A drone's arm folds down by hand through 97° on this pin, several times a day, in spray. Measured from the hinge's middle plane, the arm has two ears, from 10.5 to 15.5 mm on each side, with 6 mm holes. Between them is a fixed knuckle with two flanged plastic bushes, 6 mm in the bore, whose flange faces lie 10.5 mm out on each side. In flight the joint can put 3 kN across the pin. It must also draw the ears lightly onto the flanges, so that a hanging arm doesn't swing, and come out for service with hand tools. 1,200 a year.

With 3 kN spread over the knuckle and carried by the ears, the moment at mid-length is about 1.5 kN x 7.75 mm = 11.6 N m. On a 6 mm pin that is about 550 MPa. Soft stainless would bend, so I turn the pin from 420 and harden it. The shank is then ground to 5.97 mm, which gives 0.03 mm of play and a surface that is kind to the plastic bushes.

One end has a 9 mm head, 2 mm high. The other has an M4 thread, 9 mm deep, for a button screw. The shank is 30.7 mm long against 31 mm over the ears. The screw's head therefore bears on the ear and not on the pin's end, and pulls both ears onto the flanges. A small chamfer leads the pin through the bushes.

The screw is tightened only lightly and so is set in threadlocker. A plain round head would give no hold, and the pin would spin with the screw, so it couldn't be relied on to come out with hand tools. The head therefore has a screwdriver slot right across, 1 mm deep and 1.3 mm wide to take a 1.2 mm blade, milled before hardening.

The model, in FreeCAD:

```python
"""Hinge pin. Along z, the head's underside at 0. It ends short of the far ear, so that its screw draws the ears onto the bushes."""

import FreeCAD as App
import Part
from FreeCAD import Vector

PITCH = {3: 0.5, 4: 0.7, 5: 0.8, 6: 1.0}
PIN_D = 6
PIN_PLAY = 0.03
PIN_HEAD, PIN_TAP = (9, 2), 9
PIN_SLOT = (1.3, 1)  # wide and deep, for a 1.2 mm screwdriver that holds the pin while its screw is turned
EAR_W = 31


def spin(*profile):
    """A profile of (radius, z), revolved about z."""
    points = [Vector(x, 0, z) for x, z in profile]
    section = Part.Face(Part.makePolygon(points + points[:1]))
    return section.revolve(Vector(0, 0, 0), Vector(0, 0, 1), 360)


def bore(shape, point, way, d, depth):
    """A flat-bottomed hole from a point along a way."""
    return shape.cut(Part.makeCylinder(d / 2, depth, point, way))


def drilled(shape, point, way, d, depth):
    """A hole that ends in the drill's point."""
    shape = bore(shape, point, way, d, depth)
    tip = point + Vector(way).normalize() * depth
    return shape.cut(Part.makeCone(d / 2, 0, 0.3 * d, tip, way))


def tapped(shape, point, way, d, depth):
    """A blind thread, with its core hole three pitches deeper."""
    shape = drilled(shape, point, way, d - PITCH[d], depth + 3 * PITCH[d])
    return bore(shape, point, way, d, depth)


r, head, end = (PIN_D - PIN_PLAY) / 2, PIN_HEAD[0] / 2, 0.3 - EAR_W
pin = spin((0, end), (r - 0.3, end), (r, end + 0.3), (r, 0), (head, 0), (head, PIN_HEAD[1] - 0.6), (head - 0.6, PIN_HEAD[1]), (0, PIN_HEAD[1]))
pin = tapped(pin, Vector(0, 0, end), Vector(0, 0, 1), 4, PIN_TAP)
slot = Part.makeBox(2 * PIN_HEAD[0], *PIN_SLOT, Vector(-PIN_HEAD[0], -PIN_SLOT[0] / 2, PIN_HEAD[1] - PIN_SLOT[1]))
pin = pin.cut(slot)  # milled before hardening

result = pin.removeSplitter()
Part.show(result)
```
